We need the hand screw that closes the front of a bait boat's hatch. Anglers undo it with cold, wet fingers, without tools.

Depths are from the hatch's top face:

- The hatch is 1.8 mm thick, with a 5.5 mm hole.
- Below it an M5 threaded insert begins at 8.2 mm and is 8 mm long. Its hole is closed at 20.2 mm.
- A rubber washer, 5 x 10 x 1.5 mm, seals the hole from above and should be squeezed by a fifth.
- The hatch seal pulls with up to 40 N.
- It lives outdoors, in rain and lake water.
- 150 a year.

Head and stud are one piece of aluminium 6061, turned from bar, so no joint can work loose under wet fingers. Black anodising protects it outdoors.

The squeezed washer is 1.2 mm thick. From under the head to the insert is therefore 9.4 mm, and a 16.5 mm stud enters it by 7.1 mm, well over one diameter and clear of the closed bottom. The tip is tapered to find the thread blind.

Under the head a neck 3.8 mm in diameter and 2.5 mm long gives the threading tool its run-out and lets the head sit flat. At 40 N it carries under 4 MPa.

The head's foot is 10 mm across, the same as the washer, so it presses the whole ring. It widens to 20 mm over a height of 6 mm, and fingers pull against the flare.

The upper 8 mm of the head are a straight rim 20 mm across with a coarse straight knurl, because a small, smooth head slips in cold, wet fingers. At 40 N the washer (friction 0.5 at a mean radius of 3.9 mm) and the thread hold it with about 0.09 N m, while a pinch of 30 N on a smooth head, with friction 0.2 at 12 mm across, gives only 0.07 N m. On the knurled rim, with friction 0.5, the same pinch gives 0.3 N m. The knurl has 40 teeth, a pitch of 1.6 mm, and their crests are left 0.4 mm wide so that they don't cut.

The model, in FreeCAD:

```python
"""Knob. z = 0 is the underside of its head, 1.2 mm above the hatch's top face; the stud points down."""

import FreeCAD as App
import Part
from FreeCAD import Vector

KNOB = (10, 20, 14)  # across its foot and its top, height
KNOB_RIM = (8, 40, 0.6)  # height of its straight rim, teeth and depth of the knurl
KNOB_STUD, KNOB_NECK = 16.5, (3.8, 2.5)  # M5


def knob_profile():
    """Radius and height, from the tip of the stud to the middle of the top."""
    foot, top, height = KNOB
    neck, run_out = KNOB_NECK
    return [(0, -KNOB_STUD), (1.9, -KNOB_STUD), (2.5, 0.6 - KNOB_STUD), (2.5, -run_out), (neck / 2, -run_out), (neck / 2, 0),
            (foot / 2, 0), (top / 2, height - KNOB_RIM[0]), (top / 2, height - 1), (top / 2 - 1, height), (0, height)]


points = [Vector(r, 0, z) for r, z in knob_profile()]
profile = Part.Face(Part.makePolygon(points + points[:1]))
knob = profile.revolve(Vector(0, 0, 0), Vector(0, 0, 1), 360)

_, teeth, depth = KNOB_RIM
# the knurl's grooves, open at both ends of the rim
radius = KNOB[1] / 2
corners = [Vector(radius + depth, 0, 0), Vector(radius, depth, 0), Vector(radius - depth, 0, 0), Vector(radius, -depth, 0)]
groove = Part.Face(Part.makePolygon(corners + corners[:1])).extrude(Vector(0, 0, KNOB[2]))
grooves = [groove.rotated(Vector(0, 0, 0), Vector(0, 0, 1), (i + 0.5) * 360 / teeth) for i in range(teeth)]
knob = knob.cut(grooves).removeSplitter()

result = knob
Part.show(result)
```
